This piece closes the top of a robot's drive unit, which owners pull out by hand. Millimetres from the floor (z), the middle (x) and y rearward.

Below: a housing rim at z 18.1, 25.6 × 57.6, with M1.6 threads at (±10, ±26.2) and 1.5 pegs at (5, ±25.8). Motors reach z 23.0. Motor plates (x 6.3 to 7.3, top z 22.6 at y 6.1) and latch tails (7 wide, top z 17.9, from |y| 16.4 outward) must not lift.

Above: the body's roof at z 24.6, with pegs at (±7, −7), 1.1 long, that taper from 4 mm at the roof to 3.3 at the tip.

It carries a 22.6 × 22 × 1 contact board, top at z 22.4, centre y −11.4, M1.6 screws at (±9, −2.8). Two rows of nine spring pins, 2 apart, reach it at y −18.3 with 7.2 N; free, they hang to z 21.3.

The unit must not reach those pins back to front: body ribs at x ±5, y −30 to −25, end at z 19.6. Mass down here is welcome. Yearly need: 60,000.

Weight is welcome and the piece needs small metal threads, so it is die-cast in zinc; only the two board screws' holes are tapped afterwards.

A hood 47.8 mm long rises from a 1.2 flange to the body's roof at 24.6. Its own roof is 1.2 thick, which leaves 0.4 over the motors. Two 4.2 holes, which narrow to 3.6 at the underside, take the body's tapered pegs, and a 19.2 × 5.4 window lets the spring pins through. The board hangs from two bosses, and a ledge supports its front edge against the pins' push.

A fin 15 wide stands on the rear flange up to z = 24.3. Turned back to front, it meets the body's ribs 4.7 before home. The hood's top is then at 19.9, still 1.4 below the free pins. The right way round, the flange passes under the ribs with 0.3 to spare.

Pads inside the hood stand over the motor plates and latch tails. The outer edge of the hood's top is chamfered 0.6 to lead it in.

CAD program (FreeCAD, mm):

```python
"""Drive cover."""

import FreeCAD as App
import Part
from FreeCAD import Vector
from math import cos, radians, sin, sqrt, tan

CAST_DRAFT = 1.7  # the die castings' inside corners are R0.4, and are drawn sharp
METAL_SCREW_D = 1.6
METAL_CLEAR_D = 1.9
ROOF_Z = 24.6
BAY_PEG_X = 7
BAY_PEG_Y = -7
BAY_PEG_D = 4
KEY_FIN_W = 15
KEY_T = 1.4
KEY_PLAY = 0.3
AXLE_Y, AXLE_Z = 19, 8.5
FIRST_MODULE = 0.3
SECOND_MODULE = 0.4
PINION_TEETH, CLUSTER_TEETH, OUTPUT_TEETH = 11, 52, 20  # 4.73 x 1.82 = 8.6 to 1
CLUSTER_ANGLE, MOTOR_Z = 125, 15
FIRST_CENTRES = FIRST_MODULE * (PINION_TEETH + CLUSTER_TEETH) / 2
SECOND_CENTRES = SECOND_MODULE * (PINION_TEETH + OUTPUT_TEETH) / 2
CLUSTER_Y = AXLE_Y + SECOND_CENTRES * cos(radians(CLUSTER_ANGLE))
CLUSTER_Z = AXLE_Z + SECOND_CENTRES * sin(radians(CLUSTER_ANGLE))
MOTOR_Y = CLUSTER_Y - sqrt(FIRST_CENTRES**2 - (MOTOR_Z - CLUSTER_Z) ** 2)
PLATE_X = 6.3
PLATE_T = 1
PLATE_R = 7.6
BORE_LEAD = 0.3
CASE_X, CASE_Y, CASE_RIM, CASE_WALL, CASE_SIDE = 12.8, 28.8, 18.1, 1.2, 1.1
HOOD_Y, HOOD_LEAD, CASE_SCREW, CASE_PEG, LOCATING_PEG_D = 23.9, 0.6, (10, 26.2), (5, 25.8), 1.5
LATCH_W = 7
KEEPER_Y = 16
SPRING_D = 3.4
CONTACT_Y = (-22.4, -0.4)
CONTACT_Z = 21.4
CONTACT_T = 1
CONTACT_SCREW = (9, -2.8)
POGO_Y, POGO_WAYS, POGO_PITCH = -18.3, 9, 2  # two rows of spring pins
SIDES = (1, -1)
CASE_SCREWS = [(sx * CASE_SCREW[0], sy * CASE_SCREW[1]) for sx in SIDES for sy in SIDES]
CONTACT_SCREWS = [(s * CONTACT_SCREW[0], CONTACT_SCREW[1]) for s in SIDES]
CASE_PEGS = [(CASE_PEG[0], s * CASE_PEG[1]) for s in SIDES]  # both on the left: the cover fits one way only


def block(x, y, z, draft=0):
    """A block between pairs of coordinates. It has its size at the first z, and grows by the draft toward the second."""
    (x0, x1), (y0, y1), (z0, z1) = sorted(x), sorted(y), z
    g = (z1 - z0) * tan(radians(draft))
    # the wedge tapers along its own y, which is then turned up to z
    wedge = Part.makeWedge(x0, z0, -y1, -y1 - g, x0 - g, x1, z1, -y0, -y0 + g, x1 + g)
    return wedge.rotated(Vector(0, 0, 0), Vector(1, 0, 0), 90)


def peg(d, z, draft, at):
    """A round post or cored hole along z. It has its size at the first z, and grows by the draft toward the second."""
    height = z[1] - z[0]
    return Part.makeCone(d / 2, d / 2 + height * tan(radians(draft)), height, Vector(at[0], at[1], z[0]))


def keeper_window():
    """The way of the steel that forms the top of the front latch's keeper."""
    way = block((-LATCH_W / 2 - 0.4, LATCH_W / 2 + 0.4), (CASE_WALL - HOOD_Y, 0.3 - KEEPER_Y), (CASE_RIM + CASE_WALL / 2, ROOF_Z + 1), 3)
    return way.common(block((-CASE_X, CASE_X), (CASE_WALL - HOOD_Y, 0), (0, ROOF_Z + 1)))


def pogo_window(z):
    """The drafted, round-cornered opening for the spring pins."""
    x, y, r = (POGO_WAYS * POGO_PITCH + 1.2) / 2, (2 * POGO_PITCH + 1.4) / 2, 0.6
    height = z[1] - z[0]
    up = Vector(0, 0, 1)
    window = block((-x, x), (POGO_Y - y, POGO_Y + y), z, CAST_DRAFT)
    for sx, sy, angle in ((1, 1, 0), (-1, 1, 90), (-1, -1, 180), (1, -1, 270)):
        centre = Vector(sx * (x - r), POGO_Y + sy * (y - r), z[0])
        corner = Part.makeBox(2 * r, 2 * r, height, centre).rotated(centre, up, angle)
        rounding = Part.makeCone(r, r + height * tan(radians(CAST_DRAFT)), height, centre, up, 90).rotated(centre, up, angle)
        window = window.cut(corner).fuse(rounding)
    return window.removeSplitter()


def cover_casting():
    roof, flange, end = ROOF_Z - CASE_WALL, CASE_RIM + CASE_WALL, HOOD_Y - CASE_WALL
    cover = block((-CASE_X, CASE_X), (-HOOD_Y, HOOD_Y), (CASE_RIM, ROOF_Z), -CAST_DRAFT)
    cover = cover.makeChamfer(HOOD_LEAD, [e for e in cover.Edges if e.CenterOfMass.z > ROOF_Z - 0.01])
    cover = cover.fuse(block((-CASE_X, CASE_X), (-CASE_Y, CASE_Y), (CASE_RIM, flange), -CAST_DRAFT)).removeSplitter()
    cover = cover.fuse(block((-KEY_FIN_W / 2, KEY_FIN_W / 2), (CASE_Y - KEY_T, CASE_Y), (CASE_RIM, ROOF_Z - KEY_PLAY), -CAST_DRAFT)).removeSplitter()  # key fin
    cover = cover.cut(block((CASE_SIDE - CASE_X, CASE_X - CASE_SIDE), (-end, end), (CASE_RIM, roof), -CAST_DRAFT))
    cover = cover.cut(keeper_window())
    cover = cover.fuse(block((-LATCH_W / 2, LATCH_W / 2), (-end, -KEEPER_Y), (CASE_RIM, flange))).removeSplitter()  # keeper over the front latch's tail
    cover = cover.fuse(block((-LATCH_W / 2, LATCH_W / 2), (-end - 0.5, CONTACT_Y[0] + 0.9), (flange, CONTACT_Z - 0.05), -CAST_DRAFT)).removeSplitter()  # ledge under the contact board
    for s in SIDES:
        cover = cover.fuse(block((s * (SPRING_D / 2 + 0.2), s * LATCH_W / 2), (KEEPER_Y, end + 0.5), (CASE_RIM, roof), CAST_DRAFT))  # keepers over the rear latch's tail
        cover = cover.fuse(block((s * (PLATE_X + 0.2), s * (PLATE_X + PLATE_T + 0.8)), (MOTOR_Y - 2, MOTOR_Y + 2), (MOTOR_Z + PLATE_R, roof), CAST_DRAFT))  # holds the motor plate down
    for at in CONTACT_SCREWS:
        cover = cover.fuse(peg(METAL_SCREW_D + 2.2, (CONTACT_Z + CONTACT_T, roof), CAST_DRAFT, at))
    cover = cover.removeSplitter()
    for at in CASE_SCREWS:
        cover = cover.cut(peg(METAL_CLEAR_D, (CASE_RIM, flange), CAST_DRAFT, at))
    for at in CASE_PEGS:
        cover = cover.cut(peg(LOCATING_PEG_D + 0.2, (CASE_RIM, flange), CAST_DRAFT, at))
    cover = cover.cut(pogo_window((roof, ROOF_Z)))
    hole = BAY_PEG_D / 2 + 0.1
    for s in SIDES:
        cover = cover.cut(Part.makeCone(hole - 0.3, hole, CASE_WALL - BORE_LEAD, Vector(s * BAY_PEG_X, BAY_PEG_Y, roof)))
        cover = cover.cut(Part.makeCone(hole, hole + BORE_LEAD, BORE_LEAD, Vector(s * BAY_PEG_X, BAY_PEG_Y, ROOF_Z - BORE_LEAD)))
    return cover


def make_cover():
    cover = cover_casting()
    for x, y in CONTACT_SCREWS:
        cover = cover.cut(Part.makeCylinder(METAL_SCREW_D / 2, ROOF_Z - CONTACT_Z, Vector(x, y, CONTACT_Z)))
    return cover.removeSplitter()


result = make_cover()
Part.show(result)
```
